Six of these hold the round cover on the sealed motor housing of a pool robot, against an O-ring.

Heights are from the underside of the housing's rim, depths inward from the rim's edge:
- The two rims together are 6.3 mm thick.
- At each clip's place both outer faces carry a straight bead, 16 mm long and 1.1 mm high. It has a steep inner side at 2.8 mm and a slope toward the edge.
- Below the rim the housing's wall stands at 4.5 mm. Above, the cover is free to 9 mm.
- Ribs 16.6 mm apart on the cover keep each clip in place.
- Load: 65 N each, when warm air inside lifts the cover.
- Fitted by hand; opened with a screwdriver for repair and used again.
- Wet, chlorinated, up to 30 °C outside.
- Yearly need 360,000.

With 360,000 a year to fit by hand, the clip should need no tool and no second piece. I choose a C-shaped section in moulded acetal, which springs well and stands repeated opening.

The clip is 16 mm long, and its barbs sit behind the steep sides of both beads. It hooks on below first. Then the upper arm rides up its bead's slope, opens by 1.1 mm and snaps over. The lower arm ends 4.3 mm in, just clear of the housing's wall.

The back is 1.8 mm thick and the arms 1.7 mm. The 65 N act at most 4.7 mm from the middle of the back, at the barbs' ends, so it bends at 65 × 4.7 / (16 × 1.72²/6) = 39 MPa, 1.72 mm being its mean thickness with the draft. The pull itself adds 65 / (16 × 1.72) = 2 MPa. Together that is 41 MPa, about three fifths of what acetal yields at.

The two corners inside the C, where the arms meet the back, have a radius of 0.8 mm; the rims leave room for it. Sharp corners can raise the stress there two- to threefold, past yield, and acetal cracks from such corners when it is opened again and again. With the radius, nearly half the clip's thickness, the stress there rises about one and a half times: 41 × 1.5 = 62 MPa under load, nine tenths of what acetal yields at.

The upper arm runs on to 7.5 mm and turns up at its end, which gives a screwdriver something to lift. The section is constant but for draft from the middle both ways, so the mould needs no slides.

The part in FreeCAD (millimetres):

```python
"""Closing clip. Hooks behind the beads of housing and cover. Its section is drawn as radius from the housing's axis (x) and height above the pool's floor (y):
the rim's edge is at x = 93 and its underside at y = 127.7. z runs along the rim."""

import math
import FreeCAD as App
import Part
from FreeCAD import Vector

FINE_DRAFT = 0.6  # degrees, on all the clip's sides
CASE_TOP = 128
CASE_WALL = 3
LEAD_IN = 3
RIM_R, RIM_TOP, BEAD, BEAD_R = 93, CASE_TOP + LEAD_IN, 1.1, 90.2
RIM_UNDER, BRIM_TOP = RIM_TOP - 3.3, RIM_TOP + CASE_WALL
CLIP_W = 16


def outline(corners, z, inset=0):
    """A closed wire through corners (x, y) or (x, y, radius), moved inward by inset."""
    points = [Vector(c[0], c[1], z) for c in corners]
    hand = math.copysign(1, sum(a.cross(b).z for a, b in zip(points, points[1:] + points[:1])))
    bends = []
    for k, corner in enumerate(corners):
        a = points[k] - points[k - 1]
        b = points[(k + 1) % len(points)] - points[k]
        a.normalize()
        b.normalize()
        at = points[k] + Vector(-a.y - b.y, a.x + b.x, 0) * (hand * inset / (1 + a.dot(b)))
        if len(corner) < 3:
            bends.append([at])
            continue
        turn = math.atan2(a.cross(b).z, a.dot(b))
        radius = corner[2] - inset * math.copysign(1, turn * hand)
        run = radius * math.tan(abs(turn) / 2)
        to_centre = b - a
        to_centre.normalize()
        middle = at + to_centre * (radius * (1 / math.cos(turn / 2) - 1))
        bends.append([at - a * run, middle, at + b * run])
    edges = []
    for bend, following in zip(bends, bends[1:] + bends[:1]):
        if len(bend) == 3:
            edges.append(Part.Arc(*bend).toShape())
        edges.append(Part.LineSegment(bend[-1], following[0]).toShape())
    return Part.Wire(edges)


def both_ways(corners, middle, z0, z1, draft=FINE_DRAFT):
    """A prism that narrows both ways from its parting."""
    slope = math.tan(math.radians(draft))
    sections = [outline(corners, z, abs(z - middle) * slope) for z in (z0, middle, z1)]
    return Part.makeLoft(sections, True, True)


back, low, top, barb = RIM_R + 0.1, RIM_UNDER - BEAD, BRIM_TOP + BEAD, BEAD_R - 0.1
outside = [(88.7, low - 0.6), (88.7, low - 1.7), (back + 1.8, low - 1.7, 2), (back + 1.8, top + 1.7, 2), (87.5, top + 1.7), (86, top + 3), (85.5, top + 1.7)]
inside = [(barb - 0.8, BRIM_TOP), (barb, BRIM_TOP), (barb, top), (back, top, 0.8), (back, low, 0.8), (barb, low), (barb, RIM_UNDER), (barb - 0.5, RIM_UNDER)]  # with a radius where the arms meet the back
clip = both_ways(outside + inside, 0, -CLIP_W / 2, CLIP_W / 2)

result = clip
Part.show(result)
```
